Behind the clear chest of a toy robot a large coloured gear turns at about 50 rpm purely to be looked at, and it meshes with nothing. It is fixed on a knurled 2 mm steel pin that points forward; from the toy's upright axis, a bearing boss 5.4 mm across ends at 18.8 mm and a star-shaped wheel on the same pin begins at 22.4 mm. Two screw bosses, 4.8 mm across, stand 16 mm to either side of the pin and 15.5 mm below it. Should something jam the gear, a clutch limits the pin's torque to 60 mN m. The factory needs 100,000 a year.

As a show piece the gear needs colour and bold teeth rather than accuracy, so it is moulded in coloured ABS. The screw bosses leave a radius of 19.9 mm. Fourteen teeth of module 2.4, with shortened and rounded tips, reach 18.5 mm and pass them with 1.4 mm to spare.

The body is 2.4 mm thick and starts 0.2 mm in front of the bearing boss. A hub 6 mm across adds 1 mm, so that the star seats on it and not on the gear's face. It also makes the press bore 3.4 mm long, of which the lead-ins leave 2.8 mm to grip: 60 mN m gives 60 / (2π × 1² × 2.8) = 3.4 MPa round the pin.

Five curved windows and a raised rim ring give the face its pattern. The gate is on the back, out of sight and outside the boss.

The model, in FreeCAD:

```python
"""Chest gear, round Z, which points to the toy's front; z = 0 is the gear's back, 19 mm in front of the toy's upright axis."""

import math
import FreeCAD as App
import Part
from FreeCAD import Vector

PRESS_BORE = 1.98
HUB = 5
BACKLASH = 0.06
CHEST_T = 14
CHEST_MODULE = 2.4
LOBES = 5


def polar(radius, degrees, about=(0, 0)):
    return about[0] + radius * math.cos(math.radians(degrees)), about[1] + radius * math.sin(math.radians(degrees))


def arc(start, middle, end):
    return Part.Arc(start, middle, end).toShape()


def spur(module, teeth, z0, z1, shift=0.0, addendum=1.0, backlash=BACKLASH, blunt=0.0):
    """Involute teeth of 20 degrees round Z, the first on +X; blunt rounds their tips."""
    involute = lambda angle: math.tan(angle) - angle
    pitch, pressure = module * teeth / 2, math.radians(20)
    base, root, tip = pitch * math.cos(pressure), pitch + module * (shift - addendum - 0.25), pitch + module * (shift + addendum)
    thick = module * (math.pi / 2 + 2 * shift * math.tan(pressure)) - backlash
    half = lambda r: math.degrees(thick / 2 / pitch + involute(pressure) - involute(math.acos(min(base / r, 1))))
    low, high = max(base, root), tip - blunt
    middle, edges = low + 0.45 * (high - low), []
    for k in range(teeth):
        at = lambda r, side, k=k: Vector(*polar(r, k * 360 / teeth + side * half(r)), z0)
        if root < base:
            edges.append(Part.makeLine(at(root, -1), at(low, -1)))
        edges.append(arc(at(low, -1), at(middle, -1), at(high, -1)))
        edges.append(arc(at(high, -1), at(tip, 0), at(high, 1)) if blunt else Part.makeLine(at(high, -1), at(high, 1)))
        edges.append(arc(at(high, 1), at(middle, 1), at(low, 1)))
        if root < base:
            edges.append(Part.makeLine(at(low, 1), at(root, 1)))
        edges.append(arc(at(root, 1), Vector(*polar(root, (k + 0.5) * 360 / teeth), z0), at(root, -1, k + 1)))
    return Part.Face(Part.Wire(edges)).extrude(Vector(0, 0, z1 - z0))


def slot(radius, degrees, reach, width, height):
    """A slot along an arc round Z, reaching this many degrees each way to the centres of its round ends."""
    at = lambda r, turn: Vector(*polar(r, degrees + turn), 0)
    end = lambda side: Vector(*polar(width / 2, degrees + side * (reach + 90), polar(radius, degrees + side * reach)), 0)
    inner, outer = radius - width / 2, radius + width / 2
    edges = [
        arc(at(outer, -reach), at(outer, 0), at(outer, reach)),
        arc(at(outer, reach), end(1), at(inner, reach)),
        arc(at(inner, reach), at(inner, 0), at(inner, -reach)),
        arc(at(inner, -reach), end(-1), at(outer, -reach)),
    ]
    return Part.Face(Part.Wire(edges)).extrude(Vector(0, 0, height))


def bore(d, z0, z1, lead=0.3):
    """A hole along Z with a lead-in at each end."""
    r = d / 2
    return Part.makeCylinder(r, z1 - z0 - 2 * lead, Vector(0, 0, z0 + lead)).multiFuse([
        Part.makeCone(r + lead, r, lead, Vector(0, 0, z0)),
        Part.makeCone(r, r + lead, lead, Vector(0, 0, z1 - lead)),
    ]).removeSplitter()


gear = spur(CHEST_MODULE, CHEST_T, 0, 2.4, addendum=0.7, backlash=0.4, blunt=0.7)
hub = Part.makeCylinder((HUB + 1) / 2, 1, Vector(0, 0, 2.4))
# raised rim
rim = Part.makeCone(14.3, 14.1, 0.6, Vector(0, 0, 2.4)).cut(Part.makeCone(12.9, 13.1, 0.6, Vector(0, 0, 2.4)))
gear = gear.multiFuse([hub, rim]).removeSplitter()
for k in range(LOBES):
    gear = gear.cut(slot(11, k * 360 / LOBES, 17, 3.4, 3))
gear = gear.cut(bore(PRESS_BORE, 0, 3.4))

result = gear
Part.show(result)
```
